A second, flatter switch for our air cylinder lies in a narrow slot and is slid to its place by the fitter, who fixes it from outside with a small screwdriver at about 0.1 N m. Please design its housing; 50,000 a year.

The slot, in mm from its floor: 4.9 wide up to 3.9, then shoulders at 35° to the slot's depth close it to a mouth 3.5 wide.

Inside goes a board 2.6 x 14.6 x 0.8, with its underside 2.75 above the housing's. It needs 1.85 below for a reed contact and 0.7 above for small parts. The reed's middle is 5.9 from the board's front end and must be 10.3 from the housing's. A light sits 4 from the board's front end.

The lead, 2.8 thick, leaves at the rear, where a cap has two prongs, 2.96 across their outsides and 4 long. Liquid resin fills the hollow, mouth up.

The housing copies the slot: 4.4 mm wide and 5.1 mm high, with 35 degree shoulders under the slot's own. It is moulded in PA6.

To fix it I use an M2.5 set screw through the nose. The screw bears on the slot's floor and lifts the housing 0.3 mm until the shoulders jam, so nothing grips outside the slot. At 0.1 N m it pushes with about 0.1 / (0.2 x 0.0025) = 200 N. The nose is therefore solid for 4.4 mm, which also puts the board's front end where the reed needs it.

Behind the nose the hollow has 0.62 mm walls and opens to the rear, for the slide, the board and the resin. Two pairs of ribs hold the board's height and stop well short of the mouth, clear of the cap's prongs. The gate breaks off inside a dimple in the nose, so no stub sticks out. A shallow window lies over the light.

CAD program (FreeCAD, mm):

```python
"""Slim housing."""

import math
import FreeCAD as App
import Part
from FreeCAD import Vector

EDGE = 0.3  # broken edges and lead-ins
SIDE_SLOT_WIDTH = 4.9
SIDE_SLOT_WALL = 3.9  # from the floor to the shoulders
SIDE_SLOT_SHOULDER = 35  # degrees
DRAFT = 0.6  # degrees
BOARD_THICK = 0.8
BOARD_PLAY = 0.05  # above and below a board, at the far end of its rails
RAIL_WIDTH = 1.4  # with its root in the wall
RAIL_LEAD = 0.2
WINDOW = (3, 1.3)  # the thin spot that the LED shines through
WINDOW_DEPTH = 0.1
SLIM_WIDTH = 4.4
SLIM_HEIGHT = 5.1
SLIM_RIDGE = 3.2
SLIM_LENGTH = 24.4
SLIM_WALL = 0.62
SLIM_NOSE = 4.4  # solid round the set screw
SLIM_BEVEL = 0.4  # across the top of the nose
SLIM_LIFT = 0.3  # the set screw lifts it against the slot's shoulders
SLIM_DIMPLE = (0.7, 0.2, 1.6)  # in the nose: across, deep and its height
SLIM_RAILS = (1, 2.6, 19.6)  # their tips from the middle, their height and their rear end
SLIM_LED_Y = 8.4
SLIM_BOARD_Z = 2.75  # its underside
SET_SCREW = 2.5  # M2.5
SET_SCREW_Y = 2


def tan(degrees):
    return math.tan(math.radians(degrees))


def outline(y, *corners):
    """A closed wire across a switch at y; its corners have x across and z up."""
    points = [Vector(x, y, z) for x, z in corners]
    return Part.makePolygon(points + points[:1])


def both_sides(*corners):
    return [*corners, *[(-x, z) for x, z in reversed(corners)]]


def side_slot_shoulder(width):
    """How far above a side slot's floor its shoulders have closed to this width."""
    return SIDE_SLOT_WALL + (SIDE_SLOT_WIDTH - width) / 2 / tan(SIDE_SLOT_SHOULDER)


def board_rails(far, under, tip, high, near):
    """Two pairs of ribs that run from a hollow's far wall toward its mouth; the board's edges slide between them"""
    rails = []
    for side in (-1, 1):
        for level in (-1, 1):
            x = side * (tip + RAIL_WIDTH / 2)
            z = under + BOARD_THICK / 2 + level * (BOARD_THICK / 2 + BOARD_PLAY + high / 2)
            ends = []
            for y in (far, near):
                inset = abs(y - far) * tan(DRAFT)
                dx, dz = RAIL_WIDTH / 2 - inset, high / 2 - inset
                ends.append(outline(y, (x - dx, z - dz), (x + dx, z - dz), (x + dx, z + dz), (x - dx, z + dz)))
            rail = Part.makeLoft(ends, True, True)
            lead = [e for e in rail.Edges if abs(e.CenterOfMass.y - near) < 1e-4]
            rails.append(rail.makeChamfer(RAIL_LEAD, lead))
    return Part.makeCompound(rails)


def slim_outline(inset=0):
    """The slim switch seen from the front; its shoulders lie on those of the side slot."""
    drop = inset * tan(SIDE_SLOT_SHOULDER / 2)
    half, shoulder, top = SLIM_WIDTH / 2 - inset, side_slot_shoulder(SLIM_WIDTH) - SLIM_LIFT - drop, SLIM_HEIGHT - inset
    if inset:
        return both_sides((half, inset), (half, shoulder), (half - (top - shoulder) * tan(SIDE_SLOT_SHOULDER), top))
    return both_sides((half - EDGE, 0), (half, EDGE), (half, shoulder), (SLIM_RIDGE / 2, side_slot_shoulder(SLIM_RIDGE) - SLIM_LIFT), (SLIM_RIDGE / 2, top))


def slim_room():
    """The hollow of the slim housing, open at the back."""
    narrowing = (SLIM_LENGTH - SLIM_NOSE) * tan(DRAFT)
    mouth = outline(SLIM_LENGTH, *slim_outline(SLIM_WALL))
    end = outline(SLIM_NOSE, *slim_outline(SLIM_WALL + narrowing))
    room = Part.makeLoft([mouth, end], True, True)
    return room.cut(board_rails(SLIM_NOSE, SLIM_BOARD_Z, *SLIM_RAILS))


def slot(length, width, y, z):
    """A face with round ends, lengthwise along y."""
    r, s = width / 2, (length - width) / 2
    a, b = Vector(r, y - s, z), Vector(r, y + s, z)
    c, d = Vector(-r, y + s, z), Vector(-r, y - s, z)
    edges = [
        Part.LineSegment(a, b).toShape(),
        Part.Arc(b, Vector(0, y + s + r, z), c).toShape(),
        Part.LineSegment(c, d).toShape(),
        Part.Arc(d, Vector(0, y - s - r, z), a).toShape(),
    ]
    return Part.Face(Part.Wire(edges))


housing = Part.Face(outline(0, *slim_outline())).extrude(Vector(0, SLIM_LENGTH, 0))

x = -SLIM_WIDTH / 2
bevel = Part.makePolygon([
    Vector(x, 0, SLIM_HEIGHT - SLIM_BEVEL),
    Vector(x, SLIM_BEVEL, SLIM_HEIGHT),
    Vector(x, 0, SLIM_HEIGHT),
    Vector(x, 0, SLIM_HEIGHT - SLIM_BEVEL),
])
housing = housing.cut(Part.Face(bevel).extrude(Vector(SLIM_WIDTH, 0, 0)))
housing = housing.cut(slim_room())

housing = housing.cut(Part.makeCylinder(SET_SCREW / 2, SLIM_HEIGHT + 2, Vector(0, SET_SCREW_Y, -1)))

dimple, deep, high = SLIM_DIMPLE
housing = housing.cut(Part.makeCone(dimple / 2, dimple / 2 - deep, deep, Vector(0, 0, high), Vector(0, 1, 0)))

window = slot(*WINDOW, SLIM_LED_Y, SLIM_HEIGHT).extrude(Vector(0, 0, -WINDOW_DEPTH))
housing = housing.cut(window)

result = housing
Part.show(result)
```
